A theodolite's telescope, with the bar and arc that carry it, tilts on this one overhung shaft: about 1 kg, acting at the middle of the bar. From that middle as datum, the bar is 10 mm thick with a 16 mm bore and must turn with the shaft without play; behind it a brass bearing, bored 12 mm, reaches from 5 to 20 mm, and there a disc spring (16 mm outside, 8.2 mm inside, 0.6 mm high as fitted) and a washer with an M3 screw pull the bar against the bearing with 140 N. The front of the bar is free and in full view, with a rounded boss 31 mm across; 100 are needed a year, for use outdoors. The arc is read to one minute, 65 mm from the shaft's centre line.

Play between shaft and bar would show in every vertical angle, so the seat is 16.04 mm and is pressed into the 16 mm bore, with a short lead to start it. A 30 mm boss bears on the bar's front face and takes the spring's pull.

The journal is 11.99 mm, 0.01 mm under its bearing, in phosphor bronze to run against brass. A looser fit of 0.05 mm would let the arc shift by as much, which at 65 mm is 2.6 minutes, and it is read to one; 0.01 mm is half a minute. Reamed bores differ by more than that, so each journal is fitted to its own bearing. The load of 10 N acts 5 mm in front of the bearing, only 50 N mm, so wear and fit set the size and not strength.

The journal stops 1 mm inside the bearing's far end. From there an 8 mm tail centres the spring and ends at 20.6 mm, where the washer seats on it with the spring at its right height. The tail is tapped M3.

Journal, seat and shoulder are turned in one chucking, so they share one centre line. The front, with its 11.5 mm recess, is finished in a collet.

The model, in FreeCAD:

```python
"""Axis. Along z toward the viewer, from the middle of the bar."""

import FreeCAD as App
import Part
from FreeCAD import Vector

PLAY = 0.01  # journal in its bearing, on the diameter; each journal is fitted to its own bearing
PITCH = {1.6: 0.35, 2: 0.4, 2.5: 0.45, 3: 0.5, 4: 0.7}
PRESS = 0.02  # pressed seats, on the diameter; the seat in the bar takes twice this
WASHER_SCREW_DEPTH = 9
BAR_T = 10
HEAD_BACK = 20
AXIS_D, AXIS_SEAT_D, AXIS_TAIL_D, SPRING_H = 12, 16, 8, 0.6  # journal and its spring, which is 0.9 high when free and gives 140 N
BOSS_D, BOSS_RECESS_D = 30, 11.5
BAR_BACK = BAR_T / 2


def section(*corners):
    """The half section of a turned piece, through corners (diameter, z)."""
    points = [Vector(d / 2, 0, z) for d, z in corners]
    return Part.Face(Part.makePolygon(points + points[:1]))


def tapped_hole(d, depth):
    """A blind thread, with the tapping drill's hole under it."""
    thread = Part.makeCylinder(d / 2, depth)
    drill = Part.makeCylinder((d - PITCH[d]) / 2, depth + 1.5 * PITCH[d])
    return thread.fuse(drill).removeSplitter()


face, end, seat = BAR_T / 2 + 4.5, -HEAD_BACK - SPRING_H, AXIS_SEAT_D + 2 * PRESS
axis = section(
    (0, end), (AXIS_TAIL_D, end), (AXIS_TAIL_D, 1 - HEAD_BACK), (AXIS_D - PLAY, 1 - HEAD_BACK), (AXIS_D - PLAY, 0.2 - BAR_BACK), (seat - 0.5, 0.2 - BAR_BACK),
    (seat, 1 - BAR_BACK), (seat, BAR_T / 2), (BOSS_D, BAR_T / 2), (BOSS_D, face - 2.5), (25.5, face), (14, face), (14, face + 0.6),
    (BOSS_RECESS_D, face + 0.6), (BOSS_RECESS_D, 0), (0, 0),
).revolve(Vector(0, 0, 0), Vector(0, 0, 1), 360)
rim = [
    e for e in axis.Edges
    if isinstance(e.Curve, Part.Circle)
    and abs(e.Curve.Radius - BOSS_D / 2) < 1e-6
    and abs(e.Curve.Center.z - (face - 2.5)) < 1e-6
]
axis = axis.makeFillet(1, rim)
axis = axis.cut(tapped_hole(3, WASHER_SCREW_DEPTH).translated(Vector(0, 0, end)))

result = axis
Part.show(result)
```
